This wheel sets a microtome's section thickness by hiding ratchet teeth from the pawl.

Datum: the feed axis, z = 0 on the boss below; angles run anticlockwise from a fixed 4 mm pin at 24 mm radius. The wheel turns on a 15.94 mm sleeve. The ratchet starts at z = 12.86: 300 teeth, tips at 40 mm radius, roots at 39.55. The pawl reaches down to z = 10.2. Its tip swings from -117.4° to -35.4° and needs 2.2° to sink into a tooth. The user must be able to choose 0 to 60 teeth.

The dial turns 288° and drives a brass pinion: 15 teeth, normal module 1, 45° right-hand helix. Its axis is level at z = 4.1, 53.03 mm from the feed axis. The pin must end the travel.

The pawl presses with about 0.5 N, 40 strokes a minute, at -30 °C. 150 a year.

Sixty teeth are 60 x 360/300 = 72°, and the dial turns 288°, so the ratio is 4:1 and the wheel has 60 teeth. With the axes crossed at 90° it gets the pinion's 45° right-hand helix. The gear is 8 mm wide and ends 2.1 mm below the pawl.

Above it stands a smooth rim, 4.4 mm high and 40.6 mm in radius. It carries the pawl 0.6 mm clear of the ratchet's tips. Over 105° the rim is cut back, for most of that to 39 mm or less, below the tooth roots, and there the pawl drops in. The longest working sweep is 72 + 2.2 = 74.2°, so the pawl never meets the window's far end.

A curved slot, 4.6 mm wide, runs over the fixed pin and stops the wheel after 72°.

The blank is 6061 aluminium, turned, with the rim milled and the teeth hobbed. Hard anodising, 25 µm, protects the rim, since the pawl rubs on it at every stroke.

CAD program (FreeCAD, mm):

```python
"""Shroud wheel. Its rim holds the pawl off the ratchet up to MASK_END; a pin in its slot ends the dial's travel.

Here z = 0 lies 21.9 mm below the boss's top, the brief's datum. The wheel is drawn set to 20 teeth.
"""

import math
import FreeCAD as App
import Part
from FreeCAD import Vector

SIDES = (-1, 1)


def sin(a):
    return math.sin(math.radians(a))


def cos(a):
    return math.cos(math.radians(a))


def polar(r, a, z=0):
    return Vector(r * cos(a), r * sin(a), z)


LONG_LEG = 120
CRANK = (210, 50)
THROW = 21
WEB_Y = (32, 40)
TEETH = 300
GEAR_Z = 26
GEAR_W = 8
SHROUD_TOP = 34.4
SHROUD_R = 40.6
HELIX = 45
WHEEL_TEETH = 60
BACKLASH = 0.15
DRIVE_R = 33
BALL_W = 9
ROD_L = 96
SPACER = 4
CRANK_BALL = (CRANK[0] + THROW, WEB_Y[0] - SPACER - BALL_W / 2, CRANK[1])
DEAD_CENTRES = [(CRANK[0] - LONG_LEG - s * THROW, CRANK_BALL[1]) for s in SIDES]  # the crank's ball, from the feed screw
SWING = [math.degrees(math.atan2(y, x) - math.acos((ROD_L**2 - DRIVE_R**2 - x**2 - y**2) / (2 * DRIVE_R * math.hypot(x, y)))) for x, y in DEAD_CENTRES]
SET_TEETH, MOST_TEETH, STOP_R = 20, 60, 24
PAWL_DROP = 2.2  # degrees that the pawl travels while it sinks from the shroud into a tooth
MASK_END = SWING[1] - SET_TEETH * 360 / TEETH - PAWL_DROP
SHROUD_RANGE = ((SET_TEETH - MOST_TEETH) * 360 / TEETH, SET_TEETH * 360 / TEETH)


def helical(teeth, z0, z1):
    """Right-handed involute teeth of module 1, with a tooth on x at half width."""
    r = teeth / 2 / cos(HELIX)
    alpha = math.atan(math.tan(math.radians(20)) / cos(HELIX))

    def half(k):
        a = math.acos(min(r * math.cos(alpha) / k, 1))
        return math.degrees((math.pi / 2 - BACKLASH) / cos(HELIX) / (2 * r) + math.tan(alpha) - alpha - math.tan(a) + a)

    radii = (r - 1.25, r - 0.2, r + 1)
    height = z1 - z0
    twist = math.degrees(height / r) * sin(HELIX) / cos(HELIX)
    edges = []
    for n in range(teeth):
        rise, fall, again = (
            [polar(k, 360 * m / teeth + s * half(k) - twist / 2) for k in radii]
            for m, s in ((n, -1), (n, 1), (n + 1, -1))
        )
        edges += [
            Part.Arc(*rise).toShape(),
            Part.makeLine(rise[2], fall[2]),
            Part.Arc(*fall[::-1]).toShape(),
            Part.makeLine(fall[0], again[0]),
        ]

    spine = Part.Wire([Part.makeLine(Vector(0, 0, 0), Vector(0, 0, height))])
    sweep = Part.BRepOffsetAPI.MakePipeShell(spine)
    sweep.setAuxiliarySpine(Part.makeHelix(360 / twist * height, height, 1), False, 0)
    sweep.add(Part.Wire(edges))
    sweep.build()
    sweep.makeSolid()
    return sweep.shape().translated(Vector(0, 0, z0))


def arc_slot(r, a0, a1, width, height):
    """A round-ended slot along the arc of radius r from a0 to a1, up from z = 0."""
    w = width / 2
    middle = (a0 + a1) / 2
    edges = [
        Part.Arc(polar(r + w, a0), polar(r + w, middle), polar(r + w, a1)),
        Part.Arc(polar(r + w, a1), polar(r, a1) + polar(w, a1 + 90), polar(r - w, a1)),
        Part.Arc(polar(r - w, a1), polar(r - w, middle), polar(r - w, a0)),
        Part.Arc(polar(r - w, a0), polar(r, a0) + polar(w, a0 - 90), polar(r + w, a0)),
    ]
    return Part.Face(Part.Wire([e.toShape() for e in edges])).extrude(Vector(0, 0, height))


POST_D, GEAR_FACES = 16, [GEAR_Z + s * GEAR_W / 2 for s in SIDES]

top = GEAR_FACES[1]
rim = SHROUD_TOP - top

relief = [polar(r, MASK_END + a, top) for r, a in ((60, -12), (SHROUD_R, 0), (37, 5), (39, 30), (39, 55), (39, 80), (SHROUD_R, 105), (60, 105), (70, 50))]
relief_cut = Part.Face(Part.makePolygon(relief + relief[:1])).extrude(Vector(0, 0, rim))
corner = relief[2] + Vector(0, 0, rim / 2)
relief_cut = relief_cut.makeFillet(7, [e for e in relief_cut.Edges if e.CenterOfMass.distanceToPoint(corner) < 1e-3])

shroud = Part.makeCylinder(SHROUD_R, rim, Vector(0, 0, top)).cut(relief_cut)
wheel = helical(WHEEL_TEETH, *GEAR_FACES).fuse(shroud)
wheel = wheel.cut(Part.makeCylinder(POST_D / 2, SHROUD_TOP))
wheel = wheel.cut(arc_slot(STOP_R, 0.7 - SHROUD_RANGE[1], -0.7 - SHROUD_RANGE[0], 4.6, SHROUD_TOP))

result = wheel
Part.show(result)
```
